Upright on which the arm of a heat press turns and slides. Heights are from the top of the base plate.

- Foot: stands on the base plate, inside a steel flange 10 mm thick with a 48.3 mm hole.
- Arm: its 48 mm bore surrounds the column from 122 mm upwards at mid-setting, and moves 16 mm up and down. It must turn freely by hand, greased.
- A lock screw with a brass pad presses on the back, 137 to 169 mm up.
- Top: a steel nut hangs in the column. Its shank is 39.7 mm across, and its 46 mm head rests on the end at 243 mm. Two 5 mm pins, at 234 mm on the left and right, keep it from lifting.
- Load: 1.7 kN upwards, 245 mm in front of the axis.
- 4,000 a year; mass matters, as the press is carried.

Below the arm, the column bends with 1,700 N x 245 mm = 416 N·m. A 48 x 4 mm drawn tube of S235, ground to 47.9 mm, has a section modulus of 5.5 cm³ and so sees 75 MPa. A solid bar would weigh 3.4 kg; the tube weighs 1.0 kg, and its 40 mm bore takes the nut without boring.

Centreless grinding gives the 0.1 mm of clearance that the arm needs in order to slide without rocking much. Blackening keeps that fit, whereas a powder coat would fill it.

The tube is sawn to 243 mm, so the nut's head lands on its end at the right height. The two 5 mm pin holes lie left and right. The arm bends the column front to back, so the holes sit where bending stress is close to nil.

The part in CadQuery (millimetres):

```python
"""Column."""

import cadquery as cq

FOOT_H = 25
BASE_T = 10
BASE_TOP = FOOT_H + BASE_T
COLUMN_D = 47.9
COLUMN_BORE = 40
ARM_TOP = 318
CAP_T = 8
LOWERED = 16
BEARING_H = 9
SHOULDER_T = 4
NUT_HEAD = 3
NUT_PIN = 12
SHOULDER_Z = ARM_TOP - CAP_T - BEARING_H - SHOULDER_T
NUT_TOP = SHOULDER_Z - LOWERED
COLUMN_L = NUT_TOP - NUT_HEAD - BASE_TOP

column = (
    cq.Workplane("XY")
    .circle(COLUMN_D / 2)
    .circle(COLUMN_BORE / 2)
    .extrude(COLUMN_L)
)
pin_hole = (
    cq.Workplane("YZ", origin=(0, 0, COLUMN_L + NUT_HEAD - NUT_PIN))
    .circle(2.5)
    .extrude(COLUMN_D, both=True)
)

result = column.cut(pin_hole)
```
